On a hand plane, a finger wheel travels along this fixed piece to set the depth of cut. Measure from the face on the frog, the blade's support, out of which the piece stands.

- The frog has an M7 x 1 left-hand hole, tapped 9.5 mm deep and drilled 11 mm.
- The wheel has the same thread through the first 22 mm of its 26 mm length. Its front moves from 0 to 8.9 mm away from the face.
- The wheel pushes and pulls with up to 105 N.
- Turning the wheel, with up to 0.4 N·m, must not turn this piece.
- A finger works right behind the wheel, so reach no more than 35 mm from the face.
- It is fitted through the wheel, from behind.
- Yearly need: 20,000.

The piece has to pass through the wheel and then screw into the frog, so one left-hand M7 x 1 thread runs from end to end, with no collar. It is made from cold-heading steel C10C with a rolled thread, and blackened.

Of its 38.5 mm, 8 mm go into the frog and 30.5 mm stand out. With the wheel 8.9 mm out, about 21 mm of its 22 mm thread still engage. The load is small: 105 N on a 6 mm core is about 4 MPa.

Wheel and frog share one thread, so friction in the wheel could unscrew the stud. High-strength threadlocker holds it in the frog. A slot 1.5 mm wide and 1.6 mm deep in the outer end takes the screwdriver, and 0.5 mm chamfers lead both ends in.

The part in FreeCAD (millimetres):

```python
"""Depth stud."""

import FreeCAD as App
import Part
from FreeCAD import Vector

SLOT_W, SLOT_DEPTH = 1.5, 1.6
STUD_D = 7
STUD_L = 30.5
STUD_END = 8


def slotted(profile):
    """A round piece with a screwdriver slot in its top."""
    top = max(z for r, z in profile)
    points = [Vector(r, 0, z) for r, z in profile]
    face = Part.Face(Part.makePolygon(points + points[:1]))
    piece = face.revolve(Vector(0, 0, 0), Vector(0, 0, 1), 360)
    slot = Part.makeBox(20, SLOT_W, SLOT_DEPTH, Vector(-10, -SLOT_W / 2, top - SLOT_DEPTH))
    return piece.cut(slot)


r = STUD_D / 2

result = slotted([(0, -STUD_END), (r - 0.5, -STUD_END), (r, 0.5 - STUD_END), (r, STUD_L - 0.5), (r - 0.5, STUD_L), (0, STUD_L)])
Part.show(result)
```
